- A cross member of a chair's back that a sitter leans on; it should follow the curve of a human back.
- Sits between two wooden posts, 22 mm thick, whose inner faces are 390 mm apart and whose fronts lie in one plane.
- Each post has a pocket in its front, open on both sides and 38.2 mm high. The floor is bevelled: 14 mm behind the front at the inner face, 8 mm at the outer face. A 5 mm rivet runs front to rear through the middle of each pocket and the post behind it.
- It must hold the posts at their spacing and end flush with their fronts and outer faces.
- Load: 400 N rearward at mid span.
- Dry outdoor use; 600 a year.

Bending in steam keeps the oak's grain running along the curve, where sawing would cut across it. The strip is 12 mm thick and 42 mm high. Pinned at the posts' centres, it sees 400 × 412 / 4 = 41 Nm, or 41 MPa, a little under half of clear oak's strength.

The bow has a radius of 686 mm and puts the middle about 30 mm behind the posts' fronts. That is 57 times the thickness, an easy bend. The ends run straight at 15°, matching the pockets' bevel, so they glue flat without being shaped to a curve.

The laps are trimmed flush with the posts' fronts and outer faces. Under each lap the lower 4 mm is cut back to a shoulder. The two shoulders are 389.6 mm apart and keep the posts from closing in. A 5.1 mm hole through each lap takes a rivet, and the long edges are eased to 2 mm.

The model, in FreeCAD:

```python
"""Slat."""

import FreeCAD as App
import Part
from FreeCAD import Vector
from math import cos, radians, sin, tan

SIDES = (-1, 1)
STOCK = 22
SIDE_GAP = 2
INNER_X = 182
OUTER_X = INNER_X + STOCK + SIDE_GAP
BACK_HALF = OUTER_X + STOCK / 2
SLAT_THICK = 12
SLAT_HEIGHT = 42
SLAT_EDGE_R = 2
BOW_R, BOW_ANGLE, LAP_FLAT, SHOULDER, LAP_PLAY = 686, 15, 16, 4, 0.2
SLAT_RIVET_UP = 23
RIVET_HOLE = 5.1


def lap_thickness(x):
    """From the posts' front to a slat's straight rear face, at x from the chair's middle."""
    return SLAT_THICK / cos(radians(BOW_ANGLE)) + (BACK_HALF - LAP_FLAT - x) * tan(radians(BOW_ANGLE))


def slat_face(radius, depth):
    """The end, bend and middle points of a long face, depth in front of the rear face along y."""
    end = BACK_HALF + SLAT_THICK
    bend = radius * sin(radians(BOW_ANGLE))
    bend_y = lap_thickness(bend) - depth
    middle_y = bend_y + radius * (1 - cos(radians(BOW_ANGLE)))
    return Vector(end, lap_thickness(end) - depth, 0), Vector(bend, bend_y, 0), Vector(0, middle_y, 0)


def opposite(point):
    """The same point on the other side of the chair's middle."""
    return Vector(-point.x, point.y, point.z)


height = SLAT_HEIGHT

rear_end, rear_bend, rear_middle = slat_face(BOW_R + SLAT_THICK / 2, 0)
front_end, front_bend, front_middle = slat_face(BOW_R - SLAT_THICK / 2, SLAT_THICK / cos(radians(BOW_ANGLE)))

# the bent strip before its ends are trimmed; y = 0 is the posts' front
outline = [
    Part.LineSegment(opposite(rear_end), opposite(rear_bend)),
    Part.Arc(opposite(rear_bend), rear_middle, rear_bend),
    Part.LineSegment(rear_bend, rear_end),
    Part.LineSegment(rear_end, front_end),
    Part.LineSegment(front_end, front_bend),
    Part.Arc(front_bend, front_middle, opposite(front_bend)),
    Part.LineSegment(opposite(front_bend), opposite(front_end)),
    Part.LineSegment(opposite(front_end), opposite(rear_end)),
]
slat = Part.Face(Part.Wire([curve.toShape() for curve in outline])).extrude(Vector(0, 0, height))
slat = slat.makeFillet(SLAT_EDGE_R, [edge for edge in slat.Edges if edge.BoundBox.ZLength < height / 2])

# laps, flush with the posts' fronts and sides
laps = Part.makeBox(2 * BACK_HALF, BACK_HALF, 4 * height, Vector(-BACK_HALF, 0, -2 * height))
laps = laps.makeFillet(SLAT_EDGE_R, [edge for edge in laps.Edges if edge.BoundBox.ZLength > height])

shoulders = [
    Part.makeBox(
        2 * (STOCK + LAP_PLAY),
        2 * STOCK,
        2 * SHOULDER,
        Vector(side * BACK_HALF - STOCK - LAP_PLAY, -STOCK, -SHOULDER),
    )
    for side in SIDES
]

rivet_holes = [
    Part.makeCylinder(
        RIVET_HOLE / 2,
        2 * BACK_HALF,
        Vector(side * OUTER_X, -BACK_HALF, SLAT_RIVET_UP),
        Vector(0, 1, 0),
    )
    for side in SIDES
]

result = slat.common(laps)
for tool in shoulders + rivet_holes:
    result = result.cut(tool)
result = result.removeSplitter()
Part.show(result)
```
